A small cover on the inside of a cabinet door must keep two toothed links in mesh with a pinion and help clamp the handle to the door. 3,000 are needed a year. Take the pinion's axis as centre and the door's outer face as depth zero.

The door is 1.2 mm thick, with a cut-out 25 mm wide behind the gear. The pinion is 27 mm across at depths 5.9 to 8.9, and its 18 mm hub continues inward past the cover. The links run vertically on either side, at the same depths, 7 mm wide, with their backs 17.5 mm from the axis. One leaves upward and the other downward; each also has a free end 9 mm past the axis, and slides 18.9 mm toward that end. Two 7.5 mm bosses of the handle, 20 mm above and below the axis, end at depth 9.2 and take 3.5 mm screws. The teeth push each link outward with about 18 N.

Nothing else holds the links in mesh, so the cover's side walls do that work. They leave about 0.35 mm behind each link, small against a tooth depth of 3 mm, so the teeth cannot slip out of mesh. The lid lies 0.3 mm above the links.

Zinc, die cast, gives a thin, stiff box with sliding faces ready from the mould. The walls are 2 mm with 1 degree of draft. Outside it measures about 40 x 56 mm, so its long walls stand on the sheet, 5 to 7 mm beyond each edge of the cut-out. The screws pull the lid onto the handle's bosses and clamp the door between.

Each end wall has two gates, 8 mm wide. A link needs one where it leaves, and another at its free end, which travels to 27.9 mm from the axis while the box is only 26 mm deep inside. An 18.3 mm hole lets the hub through.

CAD program (FreeCAD, mm):

```python
"""Gear case."""

import math

import FreeCAD as App
import Part
from FreeCAD import Vector

THIN = 1.21
PLATE_T = 3.04
DRAFT = 1
SPINDLE_Y = 50
MODULE = 1.5
TEETH = 16
PITCH_R = MODULE * TEETH / 2
ROD_D = 5.9
ROD_Z = 4.7
LINK_Z, LINK_W = ROD_Z + 0.2 * ROD_D, 7
LINK_BACK = PITCH_R - MODULE + LINK_W
CASE_W, CASE_L, CASE_Z, CASE_WALL = 2 * LINK_BACK + 0.9, 52, LINK_Z + PLATE_T + 0.3, 2
HUB_D = 18
CASE_SCREWS = (30, 70)

Z_AXIS = Vector(0, 0, 1)


def drafted_slab(width, length, height, draft):
    """Slab centred on the Z axis, with draft on its two X sides only."""
    inset = height * math.tan(math.radians(draft))
    x, y = width / 2, length / 2
    profile = Part.makePolygon([
        Vector(-x, -y, 0),
        Vector(x, -y, 0),
        Vector(x - inset, -y, height),
        Vector(-x + inset, -y, height),
        Vector(-x, -y, 0),
    ])
    return Part.Face(profile).extrude(Vector(0, length, 0))


def drafted_block(width, length, height, radius, draft):
    """Block with draft all round and conical corners, radius taken at the base."""
    inset = height * math.tan(math.radians(draft))
    x, y = width / 2 - radius, length / 2 - radius
    slab = drafted_slab(width, 2 * y, height, draft)
    cross = drafted_slab(length, 2 * x, height, draft).rotated(Vector(), Z_AXIS, 90)
    corners = []
    for cx, cy, angle in ((x, y, 0), (-x, y, 90), (-x, -y, 180), (x, -y, 270)):
        corner = Part.makeCone(radius, radius - inset, height, Vector(), Z_AXIS, 90)
        corners.append(corner.rotated(Vector(), Z_AXIS, angle).translated(Vector(cx, cy, 0)))
    return slab.multiFuse([cross] + corners).removeSplitter()


def case_hull():
    hull = drafted_block(
        CASE_W + 2 * CASE_WALL,
        CASE_L + 2 * CASE_WALL,
        CASE_Z + CASE_WALL - THIN,
        1.5,
        DRAFT,
    )
    return hull.translated(Vector(0, 0, THIN))


side = CASE_W / 2
gate = side - LINK_W - 1  # gates for the links
cavity = drafted_slab(2 * side, 2 * CASE_L, CASE_Z - THIN, DRAFT)
# the end walls between the gates widen upwards
end_wall = drafted_block(2 * gate, CASE_L, CASE_Z - THIN, 0, -DRAFT)
for y in (-CASE_L, CASE_L):
    cavity = cavity.cut(end_wall.translated(Vector(0, y, 0)))
cavity = cavity.translated(Vector(0, 0, THIN))

openings = [Part.makeCylinder(HUB_D / 2 + 0.15, CASE_WALL, Vector(0, 0, CASE_Z))]
for y in CASE_SCREWS:
    openings.append(Part.makeCylinder(3.8 / 2, CASE_WALL, Vector(0, y - SPINDLE_Y, CASE_Z)))

result = case_hull().cut(cavity)
for opening in openings:
    result = result.cut(opening)
result = result.removeSplitter()
Part.show(result)
```
